A faceted armour cover for the right shoulder link of a costume exoskeleton. Datum: the link's hinge, with x outward, y along the link and z away from the wearer, in mm.

- The beam below spans y = 41 to 231, and the cover may run 10 past its upper end. Its face is at z = 12.5 as far as y = 125, then slopes 30° toward the wearer.
- Its side supports have half widths of 28.6 at y = 55 and 36.3 at y = 150. They take M3 screws at z = −1 and −15, on both flanks.
- A raised crest enters the lower edge, half width 20 at y = 41 and 13 at y = 46.
- A 28 mm round boss emerges on the centreline, 119 up the slope from y = 126.
- An M4 stud leaves the inner flank at y = 110, z = 6.
- A fixed 5 mm cord leaves the outer flank at y = 214, z = −50. The cover must come off past it.
- Light knocks; painted finish; 40 a year.

The beam sets the form: one flat facet, then another bent back by 30°. I keep 0.1 mm of play and a 2.4 wall, which is just deep enough for flush M3 heads. The cover is 84 wide at the crease and tapers to 58 and 54 at its ends, with 2.2 bevels along the edges.

It is sintered in PA12. Filament layers would leave steps on the sloping facet, and those would show through paint. A mould can't be justified for 40.

The lower edge is notched round the crest, and the upper facet is open 29 wide for the boss. From the cord's hole a 5 mm slot runs to the edge nearest the wearer, so the cover lifts off with the cord in place. Short slots, sunk side notches and a 0.6 joint line over the crease give the armour its detail.

CAD program (CadQuery, mm):

```python
"""Right shoulder cover."""

import math
import cadquery as cq

FIXED = 0.2
LEAD = 0.4
CLEAR = {3: 3.4, 4: 4.5, 5: 5.3}  # clearance holes
SUNK = {3: (6.72, 1.86), 4: (8.96, 2.48), 6: (13.44, 3.72)}  # ISO 10642 head: across, high
WALL = 2.4
SLOT_L, SLOT_W = 7, 2.2
SEAM, MARK, MARK_LINE = 0.6, (10, 8), 1.6  # the joint line over a crease, and the U-shaped grooves beside it
TETHER_D = 5
BALL_AT = (110, 6)
LINK_START, LINK_CREASE, LINK_UPPER, LINK_BEND, LINK_FACE = 41, 126, 132, 30, 15
LINK_WIDTHS, LINK_DEPTHS = (29, 42, 27), (26, 24)  # half widths at root, crease and tip; depths of the two facets
LINK_SLOTS = ([(23, 52, 50), (34, 118, -55)], [(34, 8, 40), (21, 123, -50)])
LINK_NOTCH = [(45, 15), (32, 22), (31, 33), (45, 40)]  # sunk into both edges of the upper facet
LINK_RIBS, LINK_SCREW_Z = (55, 150), (-1, -15)
TIP_D = 28
TIP_NOTCH = 119

TILT = math.radians(LINK_BEND)
LOWER_FACET = cq.Plane((0, 0, LINK_FACE), (1, 0, 0), (0, 0, 1))
UPPER_FACET = cq.Plane((0, LINK_CREASE, LINK_FACE), (1, 0, 0), (0, math.sin(TILT), math.cos(TILT)))


def both(half):
    """A whole outline from its right half."""
    return [*half, *[(-x, y) for x, y in reversed(half) if x]]


def slab(outline, z0, z1, plane="XY"):
    """Extrudes an outline from z0 to z1 of a plane."""
    return cq.Workplane(plane).workplane(offset=z0).polyline(outline).close().extrude(z1 - z0)


def slots(places, face, depth, length=SLOT_L, width=SLOT_W):
    """The short slots of the armour: (x, y, angle) on a facet."""
    sketch = cq.Workplane(face).workplane(offset=1)
    for x, y, angle in places:
        sketch = sketch.pushPoints([(x, y)]).slot2D(length, width, angle)
    return sketch.extrude(-depth - 1)


def mark(plane):
    """A U-shaped groove that opens toward +y."""
    w, length = MARK[0] / 2, MARK[1]
    return slab(both([(w, 0), (w, length), (w - MARK_LINE, length), (w - MARK_LINE, MARK_LINE)]), -WALL / 2, 1, plane)


def joint_line(half, face, bevel, y):
    """The fine line over a cover's face and down its flanks."""
    outer = both([(half + 1, -40), (half + 1, face + 1)])
    inner = both([(half - SEAM, -40), (half - SEAM, face - SEAM - bevel), (half - SEAM - bevel, face - SEAM)])
    return slab([*outer, *inner[::-1]], -SEAM / 2, SEAM / 2, cq.Plane((0, y, 0), (1, 0, 0), (0, -1, 0)))


def mirrored_slots(places):
    return [(s * x, y, s * angle) for x, y, angle in places for s in (1, -1)]


def faceted(plan, side, bevel):
    """A plan outline cut to a side outline, with its long top edges bevelled."""
    return (
        slab(plan, -100, 100)
        .intersect(slab(side, -100, 100, "YZ"))
        .faces()
        .filter(lambda f: f.normalAt().z > 0.7)
        .edges("not |X")
        .chamfer(bevel)
    )


def inside(half, wall):
    """A half outline of two flanks, moved in square to each and carried on past its ends."""
    (x0, y0), (x1, y1), (x2, y2) = half
    lower, upper = (x1 - x0) / (y1 - y0), (x2 - x1) / (y2 - y1)
    a, b = x1 - wall * math.hypot(1, lower), x1 - wall * math.hypot(1, upper)
    crease = (b - a) / (lower - upper)
    return [(a + lower * (y0 - 5 - y1), y0 - 5), (a + lower * crease, y1 + crease), (b + upper * (y2 + 5 - y1), y2 + 5)]


def on_flank(half, y, z, side=1):
    """A plane on the right (1) or left (-1) flank of a half outline, its normal pointing out of it."""
    (x0, y0), (x1, y1) = next((a, b) for a, b in zip(half, half[1:]) if a[1] <= y <= b[1])
    slope = (x1 - x0) / (y1 - y0)
    return cq.Plane((side * (x0 + slope * (y - y0)), y, z), (0, 0, 1), (side, -slope, 0))


def sunk_hole(body, plane, d, mouth):
    """A hole through the wall, widened at 45 degrees to its mouth."""
    return body.copyWorkplane(cq.Workplane(plane)).pushPoints([(0, 0)]).cskHole(d, mouth, 90, depth=WALL + 1)


LINK_END = UPPER_FACET.toWorldCoords((0, LINK_UPPER, 0))
LINK_PLAN = list(zip(LINK_WIDTHS, (LINK_START, LINK_CREASE, LINK_END.y)))
LINK_PLACES = [on_flank(LINK_PLAN, y, z, side) for y, z in zip(LINK_RIBS, LINK_SCREW_Z) for side in (1, -1)]
LINK_TETHER = on_flank(LINK_PLAN, 214, -50)
BALL_SEAT = on_flank(LINK_PLAN, *BALL_AT, side=-1)


def link_body(inset, past=0.0):
    """The shoulder cover's outside or, inset, the room under it."""
    bend = math.tan(TILT / 2)
    tip = [UPPER_FACET.toWorldCoords((0, LINK_UPPER + past, z)) for z in (-inset, -LINK_DEPTHS[1] - past)]
    foot = LINK_DEPTHS[0] + past
    side = [
        (LINK_START - past, LINK_FACE - foot),
        (LINK_START - past, LINK_FACE - inset),
        (LINK_CREASE - inset * bend, LINK_FACE - inset),
        *[(p.y, p.z) for p in tip],
        (LINK_CREASE - foot * bend, LINK_FACE - foot),
    ]
    return faceted(both(inside(LINK_PLAN, inset)), side, 1 if inset else 2.2)


part = link_body(0).cut(link_body(WALL, 2))
part = part.cut(slab(both([(20.4, LINK_START - 1), (20.4, LINK_START), (13.2, LINK_START + 5.4)]), 10, 20))
part = part.cut(slab(both([(12.5, LINK_START + 5), (8, LINK_START + 13)]), LINK_FACE - 1, 20))
part = part.cut(slab(both([(TIP_D / 2 + 0.5, TIP_NOTCH), (TIP_D / 2 + 0.5, 140)]), -10, 5, UPPER_FACET))

part = sunk_hole(part, BALL_SEAT, CLEAR[4], CLEAR[4] + 2 * LEAD)
for place in LINK_PLACES:
    part = sunk_hole(part, place, CLEAR[3], SUNK[3][0])
part = sunk_hole(part, LINK_TETHER, TETHER_D + FIXED, TETHER_D + FIXED + 0.6)
r = TETHER_D / 2
part = part.cut(slab([(-30, -r), (0, -r), (0, r), (-30, r)], -WALL - 1, 1, LINK_TETHER))  # the cover lifts off past the tether

part = part.cut(slots(mirrored_slots(LINK_SLOTS[0]), LOWER_FACET, WALL + 0.5))
part = part.cut(slots(mirrored_slots(LINK_SLOTS[1]), UPPER_FACET, WALL + 0.5))
part = part.cut(mark(cq.Plane(UPPER_FACET.toWorldCoords((0, 5, 0)), (1, 0, 0), UPPER_FACET.zDir)))
part = part.cut(mark(cq.Plane((0, LINK_CREASE - 8, LINK_FACE), (-1, 0, 0), (0, 0, 1))))
part = part.cut(joint_line(LINK_WIDTHS[1], LINK_FACE, 2.2, LINK_CREASE))
for side in (1, -1):
    part = part.cut(slab([(side * x, y) for x, y in LINK_NOTCH], -1, 1, UPPER_FACET))

result = part
```
